Four of these carry a cast stove of up to 210 kg clear of the floor, one at each corner; 12,000 are needed a year.

Datum: the vertical line where the leg's two outer faces meet, with x and y running inward along the stove's sides.

- The base's underside is 212 mm above the floor.
- The base offers two places to bear on, both at that level: a rim about 9 mm wide whose outer edge lies 8 to 10 mm outside the datum, and a 30 mm round boss at (34, 34) with an M8 thread from below.
- Both surfaces are as cast.
- On an uneven floor two diagonal legs may carry the stove, 20 kg of logs and 300 N on its top: about 1,300 N a leg.
- The leg is in full view from the room and should look at home under a traditional stove.

The load comes straight down the corner, so I make the leg an open angle in grey iron. It is cast with its corner up on a core that forms the hollow back. The mould has to lift off over the corner, and this shapes two details. The border along each wing stands 1.5 mm proud, as the square step of a border sunk by as much would lock about 1 mm of sand. The two ends of the corner cap splay, from 15 mm inward of the datum at the cap's outer edge to 24 mm at the wings' faces; square ends would lock about 4 mm.

The walls are 7 mm thick, and 8.5 in the raised border that follows each wing's edge. At the ankle each wing is about 28 mm wide. That leaves over 300 mm² of section, and 1,300 N gives about 4 MPa in plain compression. The wings widen in steps to 101 mm under the base, and the foot sweeps out by 13.5 mm; both are for looks. A 6 mm sole closes the foot.

An 8 mm flange across the angle takes the bolt in a 9 mm hole. A cap at the corner bears on the rim above the sole. The wings' outer ends are cut 2 mm low, so that on rough castings only cap and flange touch the base.

CAD program (FreeCAD, mm):

```python
"""Leg."""

import FreeCAD as App
import Part
from FreeCAD import Vector

LEG_H = 212
WEB = 6
CAST_R = 2
LEG_BOLT = 34
WING = 101
LUG_T = 8


def across(x, z):
    """A point on a sketch plane set back far enough for a 300 extrusion to span the leg."""
    return Vector(x, -150, z)


def both_ways(side):
    """What a side along X has in common with the same side along Y."""
    return side.common(side.rotated(Vector(0, 0, 0), Vector(0, 0, 1), 90))


def plate(points, z, height):
    """A flat polygon at z, extruded by height."""
    corners = [Vector(x, y, z) for x, y in points]
    outline = Part.makePolygon(corners + corners[:1])
    return Part.Face(outline).extrude(Vector(0, 0, height))


def leg_wedge(inset, reach):
    """The leg's corner, filled out to reach along both wings: it sweeps out at the foot."""
    foot = across(inset - 12, 0)
    knee = across(inset, 48)
    edges = [Part.Arc(foot, across(inset - 3, 22), knee).toShape()]
    edges += Part.makePolygon(
        [knee, across(inset, LEG_H), across(reach, LEG_H), across(reach, 0), foot]
    ).Edges
    wedge = both_ways(Part.Face(Part.Wire(edges)).extrude(Vector(0, 300, 0)))

    corner = []
    for e in wedge.Edges:
        c = e.CenterOfMass
        if abs(c.x - c.y) < 0.1 and c.x < reach / 2:
            corner.append(e)
    return wedge.makeFillet(7 - inset / 2, corner)


def wing(border):
    edges = Part.makePolygon(
        [
            across(WING, LEG_H),
            across(-20, LEG_H),
            across(-20, 0),
            across(22, 0),
            across(28, 45),
            across(39, 156),
        ]
    ).Edges
    edges += [
        Part.Arc(across(39, 156), across(49, 174), across(67, 182)).toShape(),
        Part.Arc(across(67, 182), across(74, 190), across(85, 194)).toShape(),
        Part.Arc(across(85, 194), across(96, 201), across(WING, LEG_H)).toShape(),
    ]
    side = Part.Face(Part.Wire(edges)).extrude(Vector(0, 300, 0))
    return side.translated(Vector(-border, 0, 0.8 * border))


def wings(border):
    """The outlines of both wings, drawn in by border."""
    return both_ways(wing(border))


# a raised border runs round each wing: the mould would not lift off a sunk one
field = wings(5).cut(leg_wedge(0, WING + 20))
leg = leg_wedge(-1.5, WING + 10).common(wings(0)).cut(field).cut(leg_wedge(7, WING + 20))

# the flange that takes the bolt
flange = plate([(3, 3), (85, 3), (3, 85)], LEG_H, -LUG_T)
leg = leg.fuse(flange).removeSplitter()

# rounds the inside corners under the flange
under = LEG_H - LUG_T
inside = App.BoundBox(6, 6, under - 0.1, 82, 82, under + 0.1)
corners = [
    e
    for e in leg.Edges
    if inside.isInside(e.BoundBox) and min(e.CenterOfMass.x, e.CenterOfMass.y) < 10
]
leg = leg.makeFillet(CAST_R, corners)

# only cap and flange bear on the base
leg = leg.cut(Part.makeBox(WING - 60, 45, 2, Vector(60, -5, LEG_H - 2)))
leg = leg.cut(Part.makeBox(45, WING - 60, 2, Vector(-5, 60, LEG_H - 2)))

# sole
sole = plate([(-5, -5), (19, -5), (-5, 19)], 0, WEB)
leg = leg.fuse(sole).removeSplitter()

# cap: its ends splay to 24 at the wings' faces, so that the mould lifts off, and run on into the wall
cap = plate([(-7.5, -7.5), (15, -7.5), (27.6, 3), (3, 27.6), (-7.5, 15)], LEG_H, -5)
cap = cap.makeFillet(2.5, [e for e in cap.Edges if e.BoundBox.ZLength > 4])
leg = leg.fuse(cap).removeSplitter()

leg = leg.cut(Part.makeCylinder(9 / 2, 10, Vector(LEG_BOLT, LEG_BOLT, LEG_H - 10)))

result = leg
Part.show(result)
```
